- Takes the drive from a toy drone's motor to its rotor wheel, 6 to 1.
- Datum: the end face of the motor's can, on the shaft's axis, heights outward from it.
- Motor shaft: steel, knurled, 1.0 mm across, standing out to 5.0. A boss round it, 3 mm across, rises to 0.5.
- Wheel: acetal, 54 teeth, module 0.3, pressure angle 20°, profile shift -0.45, tip diameter 16.5. Its axis is 9.45 mm away. Its teeth lie from 1.0 to 3.0 and float 0.15 either way.
- Torque: 1.4 mN m at full throttle, 2.2 at the current limit. Speed: 39,000 rpm.
- Room above ends at 7.2.
- It is fitted by a simple press, with no gauge for height. Noise matters.
- Four per craft, 240,000 a year.

Six to one with 54 teeth leaves nine on the pinion. Nine standard teeth would be undercut, so I shift the profile by +0.45, which nearly clears it. The wheel's opposite shift keeps the centres at 9.45 mm.

Nylon runs quietly against acetal and can be moulded at this size. The tooth force is small: 2.2 / 1.35 = 1.6 N at the limit. Under the tooth roots 0.6 mm of wall remains round the bore.

The bore is 0.96 mm for the 1.0 mm shaft, and blind, 4.3 mm deep. Pressed until the shaft meets its floor, the pinion always sits at 0.7, just clear of the motor's boss. Its teeth are 3 mm wide, so they cover the wheel's 2 mm wherever it floats. A plain boss above carries the bore on and closes it with 0.7 mm; the gate sits there, off the teeth.

CAD program (CadQuery, mm):

```python
"""Pinion. The origin is the middle of its lower end, 0.7 outward from the end face of the motor's can; z points outward. MOTOR_Z and PINION_Z are heights from the craft's floor."""

import math
import cadquery as cq

DRAFT = math.tan(math.radians(0.7))
LEAD_IN = 0.3
MODULE = 0.3
PINION_TEETH = 9
SHIFT = 0.45
BACKLASH = 0.07
MOTOR_SHAFT = 1
MOTOR_Z = 23
MOTOR_TIP = 5  # its shaft stands out so far, and is pressed to the floor of the pinion's bore
PINION_Z = 23.7
PINION_WIDE = 3
PINION_BORE = MOTOR_Z + MOTOR_TIP - PINION_Z
PINION_HIGH = PINION_BORE + 0.7


def post(d, end, root):
    """A drafted boss or core pin, d across at its free end."""
    wide = d / 2 + abs(root - end) * DRAFT
    return turned([(0, root), (wide, root), (d / 2, end), (0, end)])


def turned(points):
    """A body of revolution about an upright axis, from (radius, z) points."""
    return cq.Workplane("XZ").polyline(points).close().revolve(360, (0, 0), (0, 1))


def gear_outline(teeth, shift, tip, first=0):
    """Involute teeth of 20 degrees; the first one points along that angle."""
    pitch, angle = MODULE * teeth / 2, math.radians(20)
    base, root = pitch * math.cos(angle), pitch - (1.25 - shift) * MODULE
    involute = lambda a: math.tan(a) - a
    thick = MODULE * (math.pi / 2 + 2 * shift * math.tan(angle)) - BACKLASH / 2
    half = lambda r: thick / 2 / pitch + involute(angle) - involute(math.acos(min(base / r, 1)))
    start = max(base, root)
    radii = [start + (tip - start) * (k / 4) ** 1.4 for k in range(5)]
    outline = cq.Workplane("XY")
    for n in range(teeth):
        a = math.radians(first) + 2 * math.pi * n / teeth
        at = lambda r, side, a=a: (r * math.cos(a + side * half(r)), r * math.sin(a + side * half(r)))
        outline = outline.lineTo(*at(root, -1)) if n else outline.moveTo(*at(root, -1))
        if start > root:
            outline = outline.lineTo(*at(start, -1))
        outline = (
            outline.spline([at(r, -1) for r in radii[1:]], includeCurrent=True)
            .lineTo(*at(tip, 1))
            .spline([at(r, 1) for r in radii[-2::-1]], includeCurrent=True)
        )
        if start > root:
            outline = outline.lineTo(*at(root, 1))
    return outline.close()


r = MOTOR_SHAFT / 2 - 0.02
result = (
    gear_outline(PINION_TEETH, SHIFT, MODULE * (PINION_TEETH / 2 + 0.85 + SHIFT), 180)
    .extrude(PINION_WIDE)
    .union(post(2.15, PINION_HIGH, PINION_WIDE))
    .cut(turned([(0, 0), (r + 0.15, 0), (r, LEAD_IN), (r, PINION_BORE), (0, PINION_BORE)]))
)
```
